- Ends the swing of a toy catapult's throwing arm.
- Datum: the rearmost fixing peg; y forward, z up.
- Snap pegs at y = 0, 8 and 16 mm, z = 0, join it to the frame. Shanks 4.86 mm; collars and lips up to 5.6 mm, 0.8 mm deep at each face.
- Frame pieces stand on both sides, 8.2 mm apart.
- The arm is a bar 7.6 mm deep in the same plane. It turns about y = 16, z = 48 mm and reaches 36 mm ahead of its pivot.
- It must stop when its front end points 38 degrees below level.
- Each blow brings at most 47 mJ. Thousands of throws, indoors.
- Yearly need: 10,000.

The arm must be met in its own plane, ahead of its pivot and below it. From the pegs I run a foot forward to y = 24 mm and a leg up to z = 32 mm. The leg's round end then lies 8 mm ahead of the pivot and 16 mm under it. With half-widths of 3.8 mm each, arm and leg touch at just 38 degrees.

The contact is about 16 mm from the pivot. The blow runs square to the arm, so about 0.8 of its force acts down the leg, and 0.6 of it acts across the leg and bends it. The force itself depends on how much the frame gives, and has to be tested.

It is moulded in ABS, 7.6 x 7.8 mm in section, with peg holes every 8 mm along both legs. Three are used here; the others let children build on it. Each hole is 4.8 mm with counterbores at both faces. The tool parts at half the thickness.

The model, in FreeCAD:

```python
"""L rod, drawn lying flat: x here is the brief's y (forward), y is its z (up), and z runs along the pegs.
The origin is in the rearmost peg's hole, at half the thickness."""

import math

import FreeCAD as App
import Part
from FreeCAD import Vector

PITCH = 8
GAP = 0.2  # each piece is this much under the grid
BORE = 4.8  # pin hole and stud socket of the 8 mm brick system
DRAFT = 1
ROD_W, ROD_T = 7.6, PITCH - GAP
SEAT_D, SEAT_H = 5.8, 0.8  # counterbore for a peg's collar or lip
EDGE = 0.2  # lead-in of studs and pin holes
L_FOOT, L_LEG = 3, 4  # pitches from the corner hole

Z = Vector(0, 0, 1)


def pin_hole():
    """The room of a pin hole along Z, with a counterbore and a lead-in at each end."""
    floor = ROD_T / 2 - SEAT_H
    mouth = [(BORE / 2, floor - EDGE), (BORE / 2 + EDGE, floor), (SEAT_D / 2 - 0.05, floor), (SEAT_D / 2, ROD_T / 2), (0, ROD_T / 2)]
    profile = mouth + [(r, -z) for r, z in mouth[::-1]]
    points = [Vector(r, 0, z) for r, z in profile]
    face = Part.Face(Part.makePolygon(points + points[:1]))
    return face.revolve(Vector(0, 0, 0), Z, 360)


def half_rod():
    """The L from mid-thickness up, drafted, with a sharp inner corner."""
    r, h = ROD_W / 2, ROD_T / 2
    top = r - h * math.tan(math.radians(DRAFT))
    x, y = L_FOOT * PITCH, L_LEG * PITCH
    section = [(-r, 0), (r, 0), (top, h), (-top, h), (-r, 0)]
    foot = Part.Face(Part.makePolygon([Vector(0, w, z) for w, z in section])).extrude(Vector(x, 0, 0))
    leg = Part.Face(Part.makePolygon([Vector(x + w, 0, z) for w, z in section])).extrude(Vector(0, y, 0))

    # round ends, and the round outside of the corner
    foot_end = Part.makeCone(r, top, h, Vector(0, 0, 0), Z, 180).rotated(Vector(0, 0, 0), Z, 90)
    leg_end = Part.makeCone(r, top, h, Vector(x, y, 0), Z, 180)
    bend = Part.makeCone(r, top, h, Vector(x, 0, 0), Z, 90).rotated(Vector(x, 0, 0), Z, -90)
    return foot.multiFuse([leg, foot_end, leg_end, bend]).removeSplitter()


legs = [((0, 0), (L_FOOT, 0)), ((L_FOOT, 0), (L_FOOT, L_LEG))]
holes = {(i, j) for (a, b), (c, d) in legs for i in range(a, c + 1) for j in range(b, d + 1)}

half = half_rod()
lower = half.mirror(Vector(0, 0, 0), Z)

# the draft of the upper half runs around the inner corner as a cone
inner = Vector(L_FOOT * PITCH - ROD_W / 2, ROD_W / 2, 0)
corner = Part.makeBox(1, 1, ROD_T / 2, inner - Vector(0, 1, 0))
relief = Part.makeCone(0, ROD_T / 2 * math.tan(math.radians(DRAFT)), ROD_T / 2, inner)
upper = half.cut(corner).fuse(corner.cut(relief)).removeSplitter()

rod = upper.fuse(lower).removeSplitter()
pin = pin_hole()
result = rod.cut([pin.translated(Vector(i * PITCH, j * PITCH, 0)) for i, j in sorted(holes)])
Part.show(result)
```
